Inside the base of a robot arm, the harness is plugged together at a flat, milled wall. I need the part that holds the four sockets there.

Measure sideways from the wall's middle and upward from the floor. The wall has two windows, 42 to 61 mm out on either side and 60 to 182 high. The sockets sit in them, 51.5 out, at heights of 104 and 146, with their long sides upright. They snap into a 2 mm panel. Their cut-outs are 43.5 x 10.1 (low on one side), 23.7 x 7.7 (low on the other) and 25.7 x 9.2 (both upper ones).

A battery board stands in front on four M3 posts, whose threads are 31 out at heights of 87 and 143. Two M4 screws with 7 mm heads, 20 out and 165 high, must stay in reach. Earth lugs reach up to 74. Plugs are pushed in toward the wall by hand. The place is dry. We build 300 a year.

One flat plate can hold all four sockets and share the board's posts, so it needs no screws of its own. The sockets ask for 2 mm, and I cut it by laser from 5052 sheet; at 300 a year a punching tool isn't worth having.

It is 124 x 86 mm with its middle 121 mm above the floor. At 62 mm half width it reaches 1 mm past the windows. A plug pushed home is then backed by the wall on both sides of its window, and the plate hardly bends.

The lower edge is at 78 mm, 4 mm above the earth lugs. The upper edge, at 164, would cover part of the two M4 heads, so I cut a round notch of 5 mm radius about each, which leaves 1.5 mm round the head. Four 3.4 mm holes take the posts. The narrowest strip, below the 43.5 mm cut-out, is a little over 4 mm.

The part in FreeCAD (millimetres):

```python
"""Plug plate. The origin is its middle, 121 mm above the floor: x runs sideways, y upward, and z from the face toward the battery board to the wall."""

import FreeCAD as App
import Part
from FreeCAD import Vector

CLEAR = {2.5: 2.9, 3: 3.4, 4: 4.5, 5: 5.5, 6: 6.6, 8: 9, 10: 11}  # ISO 273, medium
HEAD = {2.5: 4.5, 3: 5.5, 4: 7, 5: 8.5, 6: 10, 8: 13}  # ISO 4762


def corners(u, v, centre=(0, 0)):
    return [(centre[0] + a * u, centre[1] + b * v) for a, b in ((1, 1), (-1, 1), (-1, -1), (1, -1))]


class Connector:
    """A keyed, latching connector between two lengths of harness. Its socket snaps into a panel."""

    def __init__(self, name, columns, rows, pitch, grams):
        self.name = name
        self.columns = columns
        self.rows = rows
        self.pitch = pitch
        self.grams = grams

    @property
    def size(self):
        return self.columns * self.pitch + 1.5, self.rows * self.pitch + 1.5

    @property
    def cut_out(self):
        return self.size[0] + 2 * (EAR[0] + EAR[1]) + 0.2, self.size[1] + 0.2


DRIVE_CONNECTOR = Connector("wire-to-wire connector, 18 poles, 4.2 mm pitch, keyed, latching, 600 V, 13 A", 9, 2, 4.2, 16)
WRIST_CONNECTOR = Connector("wire-to-wire connector, 12 poles, 3 mm pitch, keyed, latching, 600 V, 5 A", 6, 2, 3, 6)
SIGNAL_CONNECTOR = Connector("wire-to-wire connector, 24 poles, 2.5 mm pitch, keyed, latching, 50 V, 3 A", 8, 3, 2.5, 7)
PLUG_PANEL = 2
EAR = (1.2, 0.8, 0.6)  # of the sockets' ears and the plugs' latches: gap, thickness, barb
NECK_WINDOW = (42, 61, 60, 182)  # the wall's windows, on either side: inner and outer edge, bottom, top
J1_MOTOR_Z = 162
J1_PLATE_T = 6
J1_JACKS = [(y, J1_MOTOR_Z + J1_PLATE_T / 2) for y in (20, -20)]  # the two M4 screws that must stay in reach
BOARD_Z = 115
BOARD_HOLES = corners(31, 28)
PLUG_PLATE, PLUG_PLATE_Z = (124, 86, PLUG_PANEL, 4), 121  # under the board's posts: it holds the harness's sockets in the wall's windows
BASE_CONNECTORS = [(connector, (s * sum(NECK_WINDOW[:2]) / 2, z)) for s, power in ((-1, DRIVE_CONNECTOR), (1, WRIST_CONNECTOR)) for connector, z in ((power, 104), (SIGNAL_CONNECTOR, 146))]


def cover_plate(size, holes, m):
    length, width, thickness, corner = size
    plate = Part.makeBox(length, width, thickness, Vector(-length / 2, -width / 2, 0))
    plate = plate.makeFillet(corner, [e for e in plate.Edges if e.BoundBox.ZLength > thickness / 2])
    return plate.cut([Part.makeCylinder(CLEAR[m] / 2, thickness, Vector(x, y, 0)) for x, y in holes])


plate = cover_plate(PLUG_PLATE, [(y, z + BOARD_Z - PLUG_PLATE_Z) for y, z in BOARD_HOLES], 3)

cutters = []
for connector, (y, z) in BASE_CONNECTORS:
    height, width = connector.cut_out
    cutters.append(Part.makeBox(width, height, PLUG_PANEL, Vector(y - width / 2, z - PLUG_PLATE_Z - height / 2, 0)))
for y, z in J1_JACKS:
    cutters.append(Part.makeCylinder(HEAD[4] / 2 + 1.5, PLUG_PANEL, Vector(y, z - PLUG_PLATE_Z, 0)))  # clear of the jack screws

result = plate.cut(cutters).removeSplitter()
Part.show(result)
```
